- Carries gas from the first to the second head of a two-stage vacuum pump.
- Datum: midway between the heads, on the common axis of their ports; mm.
- Port faces stand at ±29 and face each other. From each face inward, the port has a mouth of diameter 12.8, a smooth seat of diameter 12.1 to 2.7 deep, then a G 1/8 thread of 8.8 core to 10 deep. A lead-in cone opens the thread's start, from diameter 9.9 at 2.7 deep down to the core at about 3.3 deep.
- An O-ring, 9.5 × 1.5, seals in each smooth seat, squeezed 15 to 25%. It must not be able to creep out.
- The heads are pushed onto the tube from both ends, then screwed down. The tube is held only between them and must not force them apart.
- Flow: up to 18.5 l/min. Inside there may be vacuum, with the atmosphere outside.
- Air, water and ethanol vapour; 5 to 40 °C.
- One per pump, 5,000 a year.

Two seals and a little end play decide this tube. It is moulded in PPS-GF40, which suits the vapours and holds the size of the sealing lands.

The body is 57.7 mm long between ports 58 mm apart. The 0.3 mm of play lets the heads settle on their own screws, and the shoulders still trap the tube. At 13 mm diameter they cover the 12.8 mm mouths and shut the O-rings in.

Each O-ring sits on a land of 9.73 mm. The gap to the seat is (12.1 − 9.73) / 2 = 1.19 mm, so the 1.5 mm cord is squeezed by about 21%. A chamfer leads the ring up from a pilot of about 8.4 mm, which also enters the thread's 8.8 mm core and guides the heads together.

The bore is 5.6 mm in the middle, where 308 cm³/s flow at about 12.5 m/s. It widens to 6.3 mm at the ends, so two core pins can draw out. Each slide forms a whole end, so no seam crosses a land.

CAD program (FreeCAD, mm):

```python
"""Link tube. Each end has a pilot that enters the port, and a chamfer up to the land for its O-ring."""

import FreeCAD as App
import Part
from FreeCAD import Vector

HEAD_X = 60
PORT_X = 31
G18 = 9.73
RING_SEAT_L = 2.7
TUBE_D, TUBE_L, TUBE_BORE = 13, 2 * (HEAD_X - PORT_X) - 0.3, 5.6
TUBE_END = TUBE_L / 2 + 5.5


def turned(*points):
    """A solid of revolution about z through (radius, z) points."""
    outline = [Vector(r, 0, z) for r, z in points]
    profile = Part.Face(Part.makePolygon(outline + outline[:1]))
    return profile.revolve(Vector(0, 0, 0), Vector(0, 0, 1), 360)


land = TUBE_L / 2 + RING_SEAT_L - 0.1
half = [(TUBE_D / 2, TUBE_L / 2), (G18 / 2, TUBE_L / 2), (G18 / 2, land), (4.2, land + 0.7), (4.15, TUBE_END), (TUBE_BORE / 2 + 0.35, TUBE_END)]

result = turned(*half, (TUBE_BORE / 2, 0), *[(r, -z) for r, z in half[::-1]])
Part.show(result)
```
